Five-axis work on a small router is held in a cradle that tilts between two bearing blocks, and this base carries the blocks and fixes them to the bed. From the point where the tilt and turn axes cross, with x along the tilt axis, the blocks stand at x = -84 and 146 mm on feet 28 x 84 mm, holed for M6 at ±30 mm, their seats 44 mm below the axis; the chuck drive sweeps a radius of 48.2 mm between x = -30 and 30 and must miss the bed; and the tilt motor hangs at x = 104 to 160, y = -119 to -63, down to 40.2 mm below the axis. The bed has slots for M6 T-bolts along x, at y = 0 and every 30 mm; a 100 N cut acts 37 mm above the axis, and 400 bases are needed yearly.

The sweep decides the thickness. The seats lie 44 mm under the axis and the drive reaches 48.2 mm, so the plate must be thicker than 4.2 mm. At 6 mm the drive clears the bed by 1.8 mm; 5 mm would leave 0.8.

S235 plate, laser-cut and zinc-plated, gives six turns of thread for the blocks' M6 bolts. The sweep needs an opening 20 mm either side of the axis at the plate's top. The window gives 22 mm, with a 35 mm radius round the turn axis. That leaves strips only 7 mm wide there, so the base relies on being bolted to the bed.

Four 6.6 mm holes at x = -46 and 113, y = ±30 fall on the slots. A sideways cut lifts one row with 100 x 87 / 60 = 145 N, shared by two bolts. A wing runs out to y = -118, under the tilt motor.

The model, in FreeCAD:

```python
"""Trunnion base."""

import math
import FreeCAD as App
import Part
from FreeCAD import Vector

UP = Vector(0, 0, 1)
SIDES = (-1, 1)
CLEARANCE = {3: 3.4, 4: 4.5, 5: 5.5, 6: 6.6, 8: 9}
SLOT_PITCH = 30
TRUNNION_BASE_T = 6
A_HEIGHT = 44
PEDESTAL = dict(bore=30, height=A_HEIGHT, top=28, width=44, length=28, foot=84, foot_t=10, bolts=2 * SLOT_PITCH, bolt=6, pinch=5, pinch_z=21.5)  # like an SK30; its bolts end over the bed's slots
PEDESTAL_X = (-84, 146)
TRUNNION_ENDS = tuple(x + s * PEDESTAL["length"] / 2 for x, s in zip(PEDESTAL_X, SIDES))
TRUNNION_WING = [(36, -42), (95, -68), (95, -118)]
TRUNNION_BOLTS = [(x, a * SLOT_PITCH, -A_HEIGHT) for x in (-46, 113) for a in SIDES]
WINDOW_X, WINDOW_W, WINDOW_R = (-57, 119), 44, 35  # room for the cradle to swing


def holes(points, way, d, depth):
    """Holes into the face that looks along way."""
    return [Part.makeCylinder(d / 2, depth, Vector(*p), way * -1) for p in points]


def round_corners(shape, points, radius):
    edges = [e for e in shape.Edges if any(math.dist((e.CenterOfMass.x, e.CenterOfMass.y), p) < 0.01 for p in points)]
    return shape.makeFillet(radius, edges)


def support_bolts(s):
    return [(0, a * s["bolts"] / 2, s["foot_t"] - s["height"]) for a in SIDES]


PEDESTAL_BOLTS = [(x, y, -A_HEIGHT) for x in PEDESTAL_X for _, y, _ in support_bolts(PEDESTAL)]


def trunnion_base():
    (left, right), half = TRUNNION_ENDS, PEDESTAL["foot"] / 2
    bottom = -A_HEIGHT - TRUNNION_BASE_T
    corners = [(left, half), (left, -half), *TRUNNION_WING, (right, TRUNNION_WING[-1][1]), (right, half)]
    outline = Part.makePolygon([Vector(x, y, bottom) for x, y in corners + corners[:1]])
    plate = Part.Face(outline).extrude(UP * TRUNNION_BASE_T)
    plate = round_corners(plate, TRUNNION_WING[:2], 12)
    plate = round_corners(plate, [corners[k] for k in (0, 1, -3, -2, -1)], 2)

    window = Part.makeBox(WINDOW_X[1] - WINDOW_X[0], WINDOW_W, TRUNNION_BASE_T, Vector(WINDOW_X[0], -WINDOW_W / 2, bottom))
    window = round_corners(window, [(x, a * WINDOW_W / 2) for x in WINDOW_X for a in SIDES], 3)
    plate = plate.cut(window)
    plate = plate.cut(Part.makeCylinder(WINDOW_R, TRUNNION_BASE_T, Vector(0, 0, bottom)))

    bolts = holes(TRUNNION_BOLTS, UP, CLEARANCE[6], TRUNNION_BASE_T)
    bolts += holes(PEDESTAL_BOLTS, UP, PEDESTAL["bolt"], TRUNNION_BASE_T)
    return plate.cut(bolts).removeSplitter()


result = trunnion_base()
Part.show(result)
```
